- Ring-shaped cable channel round a robot's elbow gearbox. A flat ribbon, 26 wide and 11 thick, lies in it and doubles back into a facing channel in the upper arm as the elbow turns 135°.
- Datum: elbow axis; s = 0 at the tops of the gearbox's screw heads, positive toward the upper arm; angles anticlockwise, seen from the motor's side.
- Gearbox case: Ø113 from s = 0 to 25. Beyond s = 28 a cup of Ø108 turns inside.
- Housing bore: Ø152, unmachined.
- Facing channel begins at s = 55 and turns.
- The still leg of the ribbon must stay between s = 2 and 28. It leaves outward between 0° and 60°.
- An M6 peg through the housing at 290°, s = 40, stops rotation.
- 300 needed each year.

This part keeps a moving ribbon off a rough casting, so it is PA6, moulded with 1.8 mm walls. It slips over the gearbox case with a Ø113 bore, which the 0.5° draft opens toward the back, and rests on the screw heads. Outside it is Ø148, 2 mm clear of the cast bore. At 51 mm deep it stops 4 mm short of the facing channel. The ribbon has 13.9 mm between the walls at the mouth.

Three bridges cross the channel at s = 30 and hold the still leg in its lane. Floor and walls are left open under each one, so the mould can form it from behind without a slide.

From −2° to 62° only the inner wall remains, and the ribbon leaves there. The peg's Ø6.2 hole points sideways, so it is drilled afterwards instead of moulded.

CAD program (CadQuery, mm):

```python
"""Harness guide, about z with its mouth down. What is called y here is -z, and the brief's s is y - 45."""

from math import cos, radians, sin, tan
import cadquery as cq

DRAFT = 1  # on the sides of the ribbon's gap


def polar(radius, angle):
    return radius * cos(radians(angle)), radius * sin(radians(angle))


def lean(length, draft=DRAFT):
    """What the draft takes over that length."""
    return length * tan(radians(draft))


# the elbow's reducer
PILOT_D, PILOT, FLANGE, LENGTH = 113, 8, 14, 62
CASE_SCREW = 5
CHANNEL_WALL, CHANNEL_DRAFT, CHANNEL_CORNERS, CHANNEL_ROOM = 1.8, 0.5, (1.5, 0.9), 2  # corners outside and inside; room to the cast wall
GUIDE_MOUTH = 96
GUIDE_GAP, GUIDE_BRIDGES = (-2, 62), (215, 265, 320)  # the ribbon leaves at the gap; bridges keep the leg that lies still in its lane
BRIDGE_Y, BRIDGE_ARC, BRIDGE_DRAFT = 75, 14, 3
GUIDE_PEG = 6
PEG_ANGLE = 290
PEG_Y = 85
OUTPUT_Y = 80  # where both reducers meet the upper arm
KNUCKLE_BORE_R = 76
ELBOW_RV_Y = OUTPUT_Y - LENGTH

# At the mouth; toward the back the draft gives the bore its play on the reducer's case.
INNER_R, OUTER_R = PILOT_D / 2, KNUCKLE_BORE_R - CHANNEL_ROOM
# The heads of the reducer's case screws, on which the guide lies.
GUIDE_BACK = ELBOW_RV_Y + PILOT + FLANGE + CASE_SCREW
DEPTH = GUIDE_MOUTH - GUIDE_BACK


def turn(profile):
    """Revolves a half section (r, z)."""
    return cq.Workplane("XZ").polyline(profile).close().revolve(360, (0, 0, 0), (0, 1, 0))


def channel_ring(wall, corner):
    """The whole ring, or with a wall its hollow."""
    end = GUIDE_BACK + wall
    narrower = wall + lean(GUIDE_MOUTH - end, CHANNEL_DRAFT)
    ring = turn([
        (INNER_R + wall, -GUIDE_MOUTH),
        (OUTER_R - wall, -GUIDE_MOUTH),
        (OUTER_R - narrower, -end),
        (INNER_R + narrower, -end),
    ])
    return ring.faces(">Z").edges().fillet(corner)


def wedge(start, end, height, draft):
    points = [(0, 0), *(polar(200, angle) for angle in (start, (start + end) / 2, end))]
    return cq.Workplane("XY").polyline(points).close().extrude(height, taper=draft)


def cut_under_bridges(body, top):
    """Floor and walls are open under each bridge, so that it leaves the mould."""
    for angle in GUIDE_BRIDGES:
        opening = wedge(angle - BRIDGE_ARC / 2, angle + BRIDGE_ARC / 2, top - GUIDE_BACK, BRIDGE_DRAFT)
        body = body.cut(opening.mirror("XY").translate((0, 0, -GUIDE_BACK)))
    return body


outside = cut_under_bridges(channel_ring(0, CHANNEL_CORNERS[0]), BRIDGE_Y)

# the ribbon's gap leaves the inner wall standing
r = INNER_R + CHANNEL_WALL
inner_wall = turn([(0, -GUIDE_MOUTH), (r, -GUIDE_MOUTH), (r + lean(DEPTH), -GUIDE_BACK), (0, -GUIDE_BACK)])
room = (
    wedge(*GUIDE_GAP, DEPTH, DRAFT)
    .translate((0, 0, -GUIDE_MOUTH))
    .cut(inner_wall)
    .union(channel_ring(CHANNEL_WALL, CHANNEL_CORNERS[1]))
)
room = cut_under_bridges(room, BRIDGE_Y + CHANNEL_WALL)

# peg hole, through the outer wall only
peg_face = cq.Plane(
    origin=(*polar(OUTER_R, PEG_ANGLE), -PEG_Y),
    xDir=(0, 0, 1),
    normal=(*polar(1, PEG_ANGLE), 0),
)
peg_hole = (
    cq.Workplane(peg_face)
    .workplane(offset=0.5)
    .circle((GUIDE_PEG + 0.2) / 2)
    .extrude(-(CHANNEL_WALL + 2))
)

result = outside.cut(room).cut(peg_hole)
```
